Above one caster of a warehouse robot, this part carries a servo drive of 0.45 kg that warms up in use. From the caster seat's centre, with x toward the robot's middle and y rearward, it rests on three M5 spacers at (-30, -62), (-30, 62) and (30, 62); the drive's foot covers x 14 to 70 and y -54 to 54 and is held by M4 screws at (22, -42) and (22, 42), fitted from above with no access below. It also holds the fixed end of a hanging cable loop, tied at (-94, 26) and 10 mm below the spacers' tops, where the cables must leave straight down; 500 a year.

The job is a flat shelf with one awkward outpost for the cables. Aluminium 5052 sheet of 2.5 mm spreads the drive's heat, bends without cracking and is light. Laser cutting gives the whole outline without a tool.

The shelf covers the drive's foot and runs out to the three spacers. Two press-in M4 nuts take the drive's screws, because nobody can hold a loose nut underneath once the tray is in place.

From the outer rear corner a narrow arm reaches toward the robot's side. At its end a tab 14 mm wide is bent down by 30 mm, and the cables are tied against it, so they enter the loop pointing downward. This is the only bend. The corners of the shelf and the arm are rounded to 6 mm, which spares hands and cable jackets.

On straight sides only friction would keep the tie from sliding 20 mm down and off the tab's end. So each side has a notch 2 mm deep and 6 mm high, centred 10 mm below the shelf's underside, for the tie to sit in; the tab is still 10 mm wide there. Its two lower corners lie right beside the moving cables and are rounded to 6 mm too.

CAD program (CadQuery, mm):

```python
"""Drive tray. The origin is the robot's middle, level with the tray's underside; the caster seat's centre lies at (-205, 330)."""

import cadquery as cq

CASTER_X = 205
CASTER_Y = 330
SEAT_STUDS = (60, 124)
SHEET_T = 2.5
LIFT_DRIVE_AT, LIFT_DRIVE_BOLTS = (-155, 330), [(-28, -42), (-28, 42)]
CLEAR = {3: 3.4, 4: 4.5, 5: 5.5, 6: 6.6, 8: 9}
CLINCH = {4: (5.4, 7.9), 5: (6.4, 8.7)}  # hole, body


def corners(across, along, about=(0, 0)):
    return [(about[0] + i * across / 2, about[1] + j * along / 2) for j in (-1, 1) for i in (1, -1)]


def shifted(points, by):
    return [(x + by[0], y + by[1]) for x, y in points]


CASTERS = corners(2 * CASTER_X, 2 * CASTER_Y)
TRAY_SPACERS = [(x, y) for at in CASTERS for x, y in corners(*SEAT_STUDS, at) if abs(y) > CASTER_Y or y > 0 and abs(x) > CASTER_X]
DRIVE_NUTS = shifted(LIFT_DRIVE_BOLTS, LIFT_DRIVE_AT)
TRAY_TAB = (-299, 365)
TAB_W = 14
TAB_H = 30
TIE_DROP = 10  # from the tray's underside to the middle of the tie round the tab
TIE_NOTCH = (2, 6)  # depth and height, in each side of the tab


def tray_blank(outline, bolts, nuts):
    return (
        cq.Workplane("XY")
        .polyline(outline)
        .close()
        .extrude(SHEET_T)
        .edges("|Z")
        .fillet(6)
        .faces(">Z")
        .workplane(origin=(0, 0, 0))
        .pushPoints(bolts)
        .hole(CLEAR[5])
        .pushPoints(nuts)
        .hole(CLINCH[4][0])
    )


def make_drive_tray():
    bolts = [(x, y) for x, y in TRAY_SPACERS if x < 0 < y]
    tab_x, tab_y = TRAY_TAB
    blank = tray_blank(
        [(-250, 258), (-130, 258), (-130, 408), (-210, 408), (-245, 430), (tab_x - TAB_W / 2, tab_y + 18), (tab_x - TAB_W / 2, tab_y + 7), (-250, tab_y + 7)],
        bolts,
        DRIVE_NUTS,
    )
    tab = (
        cq.Workplane("YZ", origin=(tab_x, 0, 0))
        .moveTo(tab_y, -TAB_H)
        .lineTo(tab_y, -SHEET_T)
        .tangentArcPoint((tab_y + SHEET_T, 0), relative=False)
        .lineTo(tab_y + 14, 0)
        .lineTo(tab_y + 14, SHEET_T)
        .lineTo(tab_y + SHEET_T, SHEET_T)
        .tangentArcPoint((tab_y - SHEET_T, -SHEET_T), relative=False)
        .lineTo(tab_y - SHEET_T, -TAB_H)
        .close()
        .extrude(TAB_W / 2, both=True)
        .faces("<Z")
        .edges("|Y")
        .fillet(6)  # the tab's lower corners, beside the moving cables
    )
    notches = (  # the notches keep the tie from sliding off
        cq.Workplane("XY", origin=(tab_x, tab_y, -TIE_DROP))
        .pushPoints([(-TAB_W / 2, 0), (TAB_W / 2, 0)])
        .box(2 * TIE_NOTCH[0], 4 * SHEET_T, TIE_NOTCH[1])
    )
    return blank.union(tab).cut(notches)


result = make_drive_tray()
```
